Three nested coil springs in a robot's balancer push on this disc, and a rod through its middle carries their force away. Each arm has one; 800 arms are built a year.

1. Rod: a 40 mm shank ends in a shoulder, the datum. Behind it a 24 mm end runs on for 47 mm. Its last 32 mm are threaded M24 for a nut 21.5 mm high, 36 mm across flats.
2. Springs, in front: 232, 174 and 126 mm outside, of 25, 20 and 14 mm wire. They push 18.5, 13.7 and 5.7 kN at most, toward the nut.
3. The two inner springs must stay centred. The spring seats may lie up to 10 mm ahead of the shoulder.
4. The disc travels in a cast bore, 239 mm at its narrowest, without touching it.

A plain disc turned from C45 bar does this job; every surface is round, so no other form-giving step is needed.

It is 234 mm across, which supports the whole outer spring and leaves 2.5 mm a side in the narrowest bore. Two stepped recesses, 176 and 128 mm wide and each 3 mm deep, centre the middle and inner springs with 1 mm of room all round.

The rod's shoulder sits on the deepest floor, where the disc is 20 mm thick. With the nut that uses 41.5 of the 47 mm behind the shoulder, and the nut lies wholly on the thread. The hole is 24.5 mm. At the rim the disc is 26 mm thick.

The springs press well outside the nut and bend the disc. Across a diameter the moment is about 830 N m; on a section 209 mm wide and 20 mm thick that averages 60 MPa. The stress peaks at the hole, and C45 leaves room for that.

The part in FreeCAD (millimetres):

```python
"""Piston. The rod runs along z; its shoulder, the datum, sits at z = -555, and the springs lie toward +z."""

import FreeCAD as App
import Part
from FreeCAD import Vector

PISTON_FACE, PISTON_T = -549, 26  # level of the front face at the rim, and the thickness there
SPRINGS = {"outer": (25, 232, 6.75, 0), "middle": (20, 174, 9, 3), "inner": (14, 126, 13.5, 6)}  # wire, outside, active coils, depth in the piston
PISTON_FLOOR = PISTON_FACE - SPRINGS["inner"][3]

edge = 1  # chamfer on the square outside corners
back = PISTON_FACE - PISTON_T
step = PISTON_FACE - SPRINGS["middle"][3]
outside, bore = 234, 24.5
inner, middle = SPRINGS["inner"][1] + 2, SPRINGS["middle"][1] + 2

# A turned outline (d, z), running anticlockwise
PISTON = [
    (bore + 2 * edge, back),
    (outside - 2 * edge, back),
    (outside, back + edge),
    (outside, PISTON_FACE - edge),
    (outside - 2 * edge, PISTON_FACE),
    (middle + 2 * edge, PISTON_FACE),
    (middle, PISTON_FACE - edge),
    (middle, step),
    (inner + 2 * edge, step),
    (inner, step - edge),
    (inner, PISTON_FLOOR),
    (bore + 2 * edge, PISTON_FLOOR),
    (bore, PISTON_FLOOR - edge),
    (bore, back + edge),
]

points = [Vector(d / 2, 0, z) for d, z in PISTON]
half_section = Part.Face(Part.makePolygon(points + points[:1]))
result = half_section.revolve(Vector(0, 0, 0), Vector(0, 0, 1), 360)
Part.show(result)
```
